- Job: closes the rear of a robot's frame and carries the attachments it tows or pushes.
- Datum: the middle between the two frame rails, at the height of their undersides. The rails are mild steel tubes, 40 wide and 60 high, centred 250 mm to each side, with square-cut ends.
- Attachments: four M12 screws, 140 mm apart across and 70 mm in height, centred 5 mm under the datum.
- Exhaust stay: lies flat 57 mm above the datum, held by two upright M6 screws, 132 and 168 mm to one side, 7.5 mm behind the rails' ends.
- Load: 3.6 kN straight back at the datum.
- Outdoors; hands come near its edges.
- 20 a year.

Between the rails this is a beam, loaded at the attachment screws. Each side carries 1,800 N over 180 mm, or 324 Nm at the screws. There the plate is 122 mm high less two 12 mm holes. With 15 mm thickness that leaves 3,675 mm³ and 88 MPa, against 235 MPa for S235. Toward the rails the moment falls, so the plate narrows to ears 63 mm high.

Thickness also gives the M12 threads 15 mm of length, so no nuts are needed behind. It leaves 4.5 mm of metal on each side of the M6 threads that are tapped 14 mm deep into the top edge.

The ears reach 6 mm past the rails outside and below, a ledge for the weld. One laser cut makes the outline and the holes for tapping. The edges are brushed to a 0.5 mm radius for hands and paint.

The part in FreeCAD (millimetres):

```python
"""Implement plate. Seen from behind; its top edge carries the exhaust's stay.

The origin lies 570 under the brief's datum; y runs up, and z runs back from the rails' ends.
"""

import math

import FreeCAD as App
import Part
from FreeCAD import Vector

RAIL_X = 250
RAIL_W = 40
RAIL_H = 60
RAIL_Z = 570
FRAME_REAR = 900
RAIL_TOP = RAIL_Z + RAIL_H
RAIL_OUT = RAIL_X + RAIL_W / 2
IMPLEMENT_T, IMPLEMENT_W, IMPLEMENT_HOLES, IMPLEMENT_TOP = 15, 220, (140, 70), RAIL_TOP - 3
EXHAUST_AT = (150, 730, 950)
EXHAUST_STAY_SCREW_X = 18
PITCH = {3: 0.5, 4: 0.7, 5: 0.8, 6: 1, 8: 1.25, 10: 1.5, 12: 1.75, 16: 2}
EDGE_BREAK = 0.5  # radius on the cut edges that a hand meets
SIDES = (1, -1)
Y = Vector(0, 1, 0)


def outline(*points):
    """A face from its round corners: (x, y, radius)."""
    corners = [Vector(x, y, 0) for x, y, radius in points]
    arcs = []
    for i, (x, y, radius) in enumerate(points):
        corner = corners[i]
        before = (corners[i - 1] - corner).normalize()
        after = (corners[(i + 1) % len(corners)] - corner).normalize()
        half_angle = before.getAngle(after) / 2
        reach = radius / math.tan(half_angle)
        middle = corner + (before + after).normalize() * (radius / math.sin(half_angle) - radius)
        arcs.append((corner + before * reach, middle, corner + after * reach))
    edges = []
    for i, arc in enumerate(arcs):
        edges.append(Part.Arc(*arc).toShape())
        edges.append(Part.LineSegment(arc[2], arcs[(i + 1) % len(arcs)][0]).toShape())
    return Part.Face(Part.Wire(edges))


def symmetric(*half):
    return outline(*half, *[(-p[0], *p[1:]) for p in reversed(half)])


def holes(part, d, depth, places):
    """Holes that go down from each place."""
    return part.cut([Part.makeCylinder(d / 2, depth, place, -Y) for place in places])


def tapped(part, d, depth, places):
    """Blind threads, with the tap drill three pitches deeper."""
    part = holes(part, d, depth, places)
    return holes(part, tap_drill(d), depth + 3 * PITCH[d], places)


def break_edges(sheet, t):
    """Rounds the cut edges on both sides of a sheet that is t thick."""
    edges = [e for e in sheet.Edges if abs(e.CenterOfMass.z - t / 2) > t / 2 - 0.01]
    return sheet.makeFillet(EDGE_BREAK, edges)


def tap_drill(d):
    return {8: 6.8, 12: 10.2}.get(d, d - PITCH[d])


EXHAUST_STAY_SCREWS = [(EXHAUST_AT[0] + side * EXHAUST_STAY_SCREW_X, FRAME_REAR + IMPLEMENT_T / 2) for side in SIDES]
brushed = True

edge = RAIL_OUT + 6
profile = symmetric((IMPLEMENT_W / 2, RAIL_Z - 65, 15), (RAIL_X - 40, RAIL_Z - 6, 30), (edge, RAIL_Z - 6, 4), (edge, IMPLEMENT_TOP, 4))
plate = profile.extrude(Vector(0, 0, IMPLEMENT_T))
plate = plate.cut([
    Part.makeCylinder(6, IMPLEMENT_T, Vector(i * IMPLEMENT_HOLES[0] / 2, RAIL_Z - 5 + j * IMPLEMENT_HOLES[1] / 2, 0))
    for i in SIDES for j in SIDES
])
plate = tapped(plate, 6, 14, [Vector(-x, IMPLEMENT_TOP, y - FRAME_REAR) for x, y in EXHAUST_STAY_SCREWS])
if brushed:
    plate = break_edges(plate, IMPLEMENT_T)

result = plate
Part.show(result)
```
